Granules fall from a hose into a spinning impeller, 140 mm across, in an open-topped bowl. Design the bowl's lid. The datum is the impeller's axis at the bowl's rim, with x toward the outlet.

- The bowl is 212 mm round, with an outlet duct out to x = 175 between y = −47 and 77. Its rim is 4 mm wider all round.
- Four 3.5 mm tapping screws go into the rim at a radius of 107.5 mm, at 80°, 150°, 215° and 290°.
- The hose, 31 mm inside and 38 outside, comes straight down at x = −53 and needs 22 mm to grip.
- Guide vanes can be pivoted on top at (165, −61) and (168, 91), on upright M5 hexagon bolts tightened from above.
- Dust, rain and fertilizer; 40 a year.

Forty lids a year do not pay for a mould, and the shape suits printing in PETG: a flat underside on the bed and everything else rising from it, without supports.

The plate is 4 mm thick and follows the bowl's rim. A stepped dome and six ribs, 3 mm high, stiffen it. The inlet is a spigot 32 mm across with a 27 mm bore, so the hose stretches on. It is 46 mm high; its lower 24 mm is thickened to 40 mm, a shoulder where the hose stops after its 22 mm of grip. The bore lies between 39 and 67 mm from the axis, so all granules land on the impeller.

At each vane pivot the lid is 7 mm thick. A hexagonal pocket below holds the bolt's head, so one hand can tighten the nut. The pocket's roof is stepped in two layers, so that the printer bridges it in straight lines before the round hole begins.

The model, in build123d:

```python
"""Upper spreader lid."""

import math
from build123d import *

LAYER = 0.25  # of the printed pieces
SPIGOT_D = 32
SPIGOT_BORE = 27
HOSE_WALL = 3
HOSE_LAP = 22
BOWL_D = 212
BOWL_WALL = 3
BOWL_RIM = 4
COVER_PLATE = 4
DUCT = ((80, -34), (175, -47), (175, 77), (60, 77))
BOWL_BOSSES, BOWL_RIBS = (80, 150, 215, 290), (100, 125, 180, 258, 274, 325)
INLET_R = 53
UPPER_INLET_H = 46
VANE_PIVOTS, VANE_EAR, VANE_SEAT, VANE_POCKET = ((165, -61), (168, 91)), 11, 7, 3
VANE_HOLE = 5.3
VANE_HEAD = 8.3
LID_RIB, LID_DOME = 3, (80, 30, 4)
X = Vector(1, 0, 0)
Z = Vector(0, 0, 1)
ON_BASE = (Align.CENTER, Align.CENTER, Align.MIN)
CUT = Mode.SUBTRACT


def polar(r, angle, z=0):
    return Vector(r * math.cos(math.radians(angle)), r * math.sin(math.radians(angle)), z)


def rods(points, way, d, length, mode=Mode.ADD):
    with Locations(*[Plane(Vector(p), z_dir=way).location for p in points]):
        Cylinder(d / 2, length, align=ON_BASE, mode=mode)


def drill(points, way, d, depth):
    rods(points, way, d, depth, CUT)


def block(xs, ys, zs, mode=Mode.ADD):
    with Locations(tuple(sum(span) / 2 for span in (xs, ys, zs))):
        Box(*(abs(b - a) for a, b in (xs, ys, zs)), mode=mode)


def about(size):
    return -size / 2, size / 2


def prism(sketch, plane, start, end, mode=Mode.ADD):
    extrude(plane.offset(start) * sketch, end - start, dir=plane.z_dir, mode=mode)


def outline(points, radius=0):
    with BuildSketch() as shape:
        with BuildLine():
            Polyline(*points, close=True)
        make_face()
        if radius:
            fillet(shape.vertices(), radius)
    return shape.sketch


def hexagon(flats):
    with BuildSketch() as shape:
        RegularPolygon(flats / 2, 6, major_radius=False)
    return shape.sketch


def turn(profile, mode=Mode.ADD):
    """Revolves (radius, height) points about Z."""
    revolve(Plane.XZ * outline(profile), Axis.Z, mode=mode)


def volute(inset):
    """The bowl from above, with its mouth toward +x. A negative inset widens it; an inset of BOWL_WALL gives its inside, which runs out through the mouth."""
    with BuildSketch() as shape:
        Circle(BOWL_D / 2 - inset)
        add(outline([(x + 2 * (inset == BOWL_WALL and k in (1, 2)), y + (inset if k < 2 else -inset)) for k, (x, y) in enumerate(DUCT)]))
    return shape.sketch


def bowl_bosses(z=0):
    return [polar(BOWL_D / 2 + 1.5, angle, z) for angle in BOWL_BOSSES]


INLET_FOOT = Vector(-INLET_R, 0, COVER_PLATE)
way = Z
length = UPPER_INLET_H

with BuildPart() as lid:
    prism(volute(-BOWL_RIM), Plane.XY, 0, COVER_PLATE)
    rods(bowl_bosses(), Z, 11, COVER_PLATE)
    with BuildSketch():
        with Locations(*[(x, y - math.copysign(8, y)) for x, y in VANE_PIVOTS]):
            SlotCenterToCenter(16, 2 * VANE_EAR - 3, rotation=90)
    extrude(amount=VANE_SEAT)
    dome, crown, step = LID_DOME
    turn([(0, COVER_PLATE), (dome, COVER_PLATE), (dome - step, COVER_PLATE + step), (crown, COVER_PLATE + step), (crown - step, COVER_PLATE + 2 * step), (0, COVER_PLATE + 2 * step)])
    for angle in BOWL_RIBS:  # the bowl's ribs run on over the lid
        rib = outline([(dome - step, COVER_PLATE), (BOWL_D / 2 + BOWL_RIM - 1, COVER_PLATE), (BOWL_D / 2, COVER_PLATE + LID_RIB), (dome - step, COVER_PLATE + LID_RIB)])
        prism(rib, Plane.XZ.rotated((0, 0, angle)), *about(LID_RIB))
    rods([INLET_FOOT - way * 25], way, SPIGOT_D + 2 * HOSE_WALL + 2, length - HOSE_LAP + 25)
    rods([INLET_FOOT], way, SPIGOT_D, length)
    split(bisect_by=Plane.XY, keep=Keep.TOP)
    drill([INLET_FOOT - way * 30], way, SPIGOT_BORE, length + 30)
    drill(bowl_bosses(), Z, 4, COVER_PLATE)
    drill(VANE_PIVOTS, Z, VANE_HOLE, VANE_SEAT)
    for x, y in VANE_PIVOTS:  # a pocket holds the bolt's head; its roof is stepped so that it prints in two bridges
        prism(hexagon(VANE_HEAD), Plane((x, y, 0), x_dir=X, z_dir=Z), 0, VANE_POCKET, CUT)
        for layers, span in ((1, VANE_HEAD), (2, VANE_HOLE)):
            block((x - VANE_HOLE / 2, x + VANE_HOLE / 2), (y - span / 2, y + span / 2), (VANE_POCKET, VANE_POCKET + layers * LAYER), CUT)

result = lid.part
```
